- Doorway of a drying chamber, 2,000 a year. x from mid-width, y back from the cabinet's front, z up from the deck it stands on.
- Door seal: sponge 10 x 10 mm, 278 x 481 mm outside, centred at z 251.5, free rear face at y 23. It pushes with 148 N. The door bows away, most at mid-top and mid-bottom.
- Hinges, left: M3 at y 34.5, z 99 ±12 and 404 ±12. Latches, right: M3 at y 51, z 99 ±6 and 404 ±6.
- Floor and top: 292 mm wide, ends at y 28, outer faces at z 4 and 498.5.
- Side panes: outer faces x ±146, front edges y 60, sealant 1 mm.
- Shelf rails clip over 11 mm square sockets, 12 mm long, at x ±134, z 73, 173, 273, 373.
- Shelves 251 mm wide pass through. One caught 190 mm out and loaded at its edge puts 78 x 531 / 332 / 2 = 62 N on a socket.
- Moulds may have one slide.

Sealing, hinging and shelf support meet in this one piece, so I mould it in ABS with 3 mm walls and 0.5° draft.

- It is 300 x 503 mm and 45 mm deep, which gives hinges and latches a flat side to sit on.
- The 256 mm wide window passes a shelf with 2.5 mm to spare on each side.
- Two lips press into the sponge, one inside the other. At 6.5 mm high they enter it by 4.5 mm at the sides. They rise 0.8 mm toward the middle of top and bottom, where the door bows most. I estimate 26 to 31 % of squeeze after bowing, to be measured on first mouldings.
- The sockets are hollow with 2 mm walls, which avoids thick lumps. With 62 N at the tip, the root sees 62 x 12 / 185 = 4.0 MPa, low for ABS.
- The eight 3.4 mm side holes are drilled after moulding. Moulded in, they would need a slide on each side.

The model, in FreeCAD:

```python
"""Front frame, lying on its open back.

X is the brief's x, Y is its z - 251.5, and Z is 70 - its y.
HEIGHT, DECK_Z, FRAME_Z, FITTING_Z and LEVELS count from the bench, 132 mm below the deck's top.
"""

import FreeCAD as App
import Part
from FreeCAD import Vector
from math import cos, radians, tan

WIDTH = 300
HEIGHT = 635
DECK_Z = 132
WALL, DRAFT = 3, 0.5                    # mouldings
SLOPE = tan(radians(DRAFT))
M3_CLEAR = 3.4
FRAME_Y = 25
FRONT_D = 45
FRAME_BORDER = 22
CORNER_R = 4
WINDOW_R = 5
FRAME_H, FRAME_Z = HEIGHT - DECK_Z, (HEIGHT + DECK_Z) / 2
SEAL_INSETS, SEAL_LIP, SEAL_H = (15, 19.5), 2.5, 6.5     # two lips bite into the gasket
SEAL_CROWN = 0.8                        # the top and bottom lips rise to their middle, as the shut door bows
SOCKET, SOCKET_X, SOCKET_L, SOCKET_WALL = 11, 134, 12, 2
LEVELS = (205, 305, 405, 505)
GASKET_W = 10
GASKET = tuple(size - sum(SEAL_INSETS) + SEAL_LIP + GASKET_W for size in (WIDTH, FRAME_H))
FITTING_Z = (FRAME_Z - 152.5, FRAME_Z + 152.5)
HINGE_AT = (23.5, 11)
LEAF_HOLES = [(-11, -12), (-11, 12)]
PIVOT = (42, 8)
BRACKET_HOLES = [(9, -6), (9, 6)]       # for clinch studs


def grown(size, by):
    return size[0] + 2 * by, size[1] + 2 * by


def outline(size, z, radius):
    """A rectangle with rounded corners, centred on the Z axis."""
    x, y = size[0] / 2 - radius, size[1] / 2 - radius
    centres = [(x, y), (-x, y), (-x, -y), (x, -y)]
    arcs = [Part.makeCircle(radius, Vector(cx, cy, z), Vector(0, 0, 1), 90 * i, 90 * (i + 1))
            for i, (cx, cy) in enumerate(centres)]
    edges = []
    for i, arc in enumerate(arcs):
        following = arcs[(i + 1) % 4]
        edges += [arc, Part.makeLine(arc.valueAt(arc.LastParameter), following.valueAt(following.FirstParameter))]
    return Part.Wire(edges)


def drafted(size, z0, z1, radius, angle=DRAFT):
    """A block that has its size at z0 and narrows toward z1."""
    by = -abs(z1 - z0) * tan(radians(angle))
    return Part.makeLoft([outline(size, z0, radius), outline(grown(size, by), z1, radius + by)], True, True)


def rim(opening, thickness, z0, z1, radius, angle=1):
    """A closed wall round an opening, thinning from its root at z0."""
    outer = drafted(grown(opening, thickness), z0, z1, radius + thickness, angle)
    return outer.cut(drafted(opening, z0, z1, radius, -angle))


def slab(size, z0, z1, radius):
    """A plain block from z0 to z1."""
    return Part.Face(outline(size, z0, radius)).extrude(Vector(0, 0, z1 - z0))


def screw_holes(sign, x, holes):
    """Holes for the fittings' screws, square to the drafted side."""
    outward = Vector(sign, 0, SLOPE).normalize()
    cutters = []
    for fitting_z in FITTING_Z:
        for dx, dz in holes:
            z = FRAME_Y + FRONT_D - (x + dx) * cos(radians(DRAFT))
            seat = Vector(sign * (WIDTH / 2 - z * SLOPE), fitting_z - FRAME_Z + dz, z)
            cutters.append(Part.makeCylinder(M3_CLEAR / 2, WALL + 2, seat + outward, outward * -1))
    return cutters


def end_frame(depth, ribs, rib_h):
    size, inside = (WIDTH, FRAME_H), depth - WALL
    frame = drafted(size, 0, depth, CORNER_R)
    frame = frame.makeFillet(1.5, [e for e in frame.Edges if e.CenterOfMass.z > depth - 0.01])
    frame = frame.cut(drafted(grown(size, -WALL), 0, inside, CORNER_R - WALL))
    frame = frame.cut(slab(grown(size, -FRAME_BORDER), inside, depth, WINDOW_R))
    parts = [rim(grown(size, -inset), SEAL_LIP, depth, depth + rib_h, WINDOW_R + max(ribs) - inset, 3)
             for inset in ribs]
    socket = drafted((SOCKET, SOCKET), inside, inside - SOCKET_L, 1.5)
    socket = socket.cut(drafted(grown((SOCKET, SOCKET), -SOCKET_WALL), inside - SOCKET_L, inside, 1, 1))
    parts += [socket.translated(Vector(s * SOCKET_X, z - FRAME_Z, 0)) for s in (-1, 1) for z in LEVELS]
    return frame.multiFuse(parts).removeSplitter()


def front_moulding():
    half, tip = GASKET[0] / 2, FRONT_D + SEAL_H
    frame = end_frame(FRONT_D, SEAL_INSETS, SEAL_H + 2 * SEAL_CROWN)
    y = -FRAME_H / 2
    left, right = Vector(-half, y, tip), Vector(half, y, tip)
    crown = Part.Arc(left, Vector(0, y, tip + SEAL_CROWN), right).toShape()
    above = Part.makePolygon([right, Vector(half, y, tip + SEAL_H), Vector(-half, y, tip + SEAL_H), left])
    profile = Part.Face(Part.Wire([crown] + above.Edges))
    return frame.cut(profile.extrude(Vector(0, FRAME_H, 0)))


frame = front_moulding()
holes = screw_holes(-1, HINGE_AT[0], [(-x, z) for x, z in LEAF_HOLES]) + screw_holes(1, PIVOT[0], BRACKET_HOLES)
frame = frame.cut(holes)

result = frame.removeSplitter()
Part.show(result)
```
